A balancer's head has two plates, 10 mm thick and 130 mm apart, with reamed 25 mm holes for two cross pins that should be alike. One pin carries the boom on two ball bearings centred 47.3 mm either side of the middle, of which one can take 14 kN in work, and each 20 kN for a moment if a load breaks away and the arm's hydraulic lock stops the boom; on the other, two needle bearings without inner rings, centred 38.5 mm either side, swing by 41° each way under 4.3 kN each. Flat caps screwed to the plates cover the ends and hold the pin by a central M6 screw, and 120 pins are needed a year.

The needles roll directly on the pin, so its surface must be hard and ground. That decides the material for both positions: 16MnCr5, turned, case hardened and ground to 24.97 mm, a sliding fit in the plates. The last 15 mm at each end, outside all the bearings, are masked before carburising, so that they can still be faced and tapped and the threads don't turn brittle.

The boom's position sets the bending. If the nearest plate took all 14 kN, 22.7 mm from the bearing's centre, the pin would see 318 N m over 1,530 mm³, or 208 MPa. The lock's 20 kN make it 454 N m and 297 MPa. The tough core carries that.

The pin is 150 mm long, flush with both plates' outsides, and is faced to their measured width so that both caps seat. Each end has an M6 thread, 9 mm deep, and a 1 mm chamfer to lead the pin through the bearings.

The part in build123d (millimetres):

```python
"""Head pin."""

from collections import namedtuple
from build123d import *

Thread = namedtuple("Thread", "d pitch core clear", defaults=[None])  # major diameter, pitch, tap drill, clearance hole
M6 = Thread(6, 1, 5, 6.6)
RUN_OUT = 3  # pitches of tap drill under a blind thread
LEAD = 1
SLIP = 0.03
Ring = namedtuple("Ring", "bore od width")
BOOM_BEARING = Ring(25, 62, 25.4)
Z = Vector(0, 0, 1)
HANGING = (Align.CENTER, Align.CENTER, Align.MAX)
SIDES = (-1, 1)
HEAD_GAP = 130
PLATE_T = 10
PIN_D = BOOM_BEARING.bore
PIN_THREAD = 9


def spot(point, way=Z):
    """A place on a face whose outward normal is way."""
    return Location(Plane(origin=point, z_dir=way))


def facing(points, way=Z):
    return Locations(*[spot(point, way) for point in points])


def drilled(d, depth):
    Cylinder(d / 2, depth, align=HANGING, mode=Mode.SUBTRACT)


def tapped(thread, depth):
    drilled(thread.d, depth)
    drilled(thread.core, depth + RUN_OUT * thread.pitch)


length = HEAD_GAP + 2 * PLATE_T

with BuildPart() as pin:
    Cylinder((PIN_D - SLIP) / 2, length)
    chamfer(pin.edges().filter_by(GeomType.CIRCLE), LEAD)
    for side in SIDES:
        with facing([(0, 0, side * length / 2)], side * Z):
            tapped(M6, PIN_THREAD)

result = pin.part
```
